Two ball nuts in each mill frame, 80 a year, run flange first into their end stops, and the blow of a stalled motor, 1.1 kN, has to be softened there. The flange is 42 mm in diameter with flats 26 mm apart, on a 12 mm screw, and carries four button heads, 7.6 mm wide and 2.2 high, on a 32 mm circle at 30 degrees to the long axis. It meets either a wall with a 14 mm slot for the screw or a block 40 x 20 mm with rounded ends, which leave 33 x 20 mm of its face flat, and the screw heads must never touch.

The heads stand in the way, so the pad has to be thicker than they are by more than it gives. I cut it from 6 mm nitrile of 80 Shore A, which stands 3.8 mm proud of the heads. A stall should take about 2 mm of that, an estimate still to be tested.

The outline follows the whole flange, 42 x 26 mm, to gain area. Four open notches with 4 mm corner radii pass the heads with 0.2 mm to spare, and a 16 mm bore clears the screw. On the small block about 310 mm² bears: 1,100 / 310 = 3.5 MPa.

All edges are square to the sheet, so a laser cuts the pad without tooling. It is glued to the flange and travels with it.

The model, in CadQuery:

```python
"""Nut buffer."""

import math
import cadquery as cq

PAST = 20  # side of the square cut for each notch, which runs out past the pad's edge


def polar(radius, angle):
    return radius * math.cos(math.radians(angle)), radius * math.sin(math.radians(angle))


NUT_FLANGE_D = 42
NUT_FLATS = 26
NUT_HOLES = [polar(16, a) for a in (30, 150, 210, 330)]
BUFFER_RING_BORE = 16
NUT_BUFFER_T, NUT_BUFFER_NOTCH_R = 6, 4  # 80 Shore A, across the whole flange and 3.8 proud of its button heads

reach = PAST / 2 - NUT_BUFFER_NOTCH_R
notches = (  # notches for the screw heads
    cq.Workplane("XY")
    .pushPoints([(x + math.copysign(reach, x), y + math.copysign(reach, y)) for x, y in NUT_HOLES])
    .rect(PAST, PAST)
    .extrude(NUT_BUFFER_T)
    .edges("|Z")
    .fillet(NUT_BUFFER_NOTCH_R)
)
buffer = (
    cq.Workplane("XY")
    .circle(NUT_FLANGE_D / 2)
    .circle(BUFFER_RING_BORE / 2)
    .extrude(NUT_BUFFER_T)
    .intersect(cq.Workplane("XY").rect(NUT_FLANGE_D, NUT_FLATS).extrude(NUT_BUFFER_T))
    .cut(notches)
)

result = buffer
```
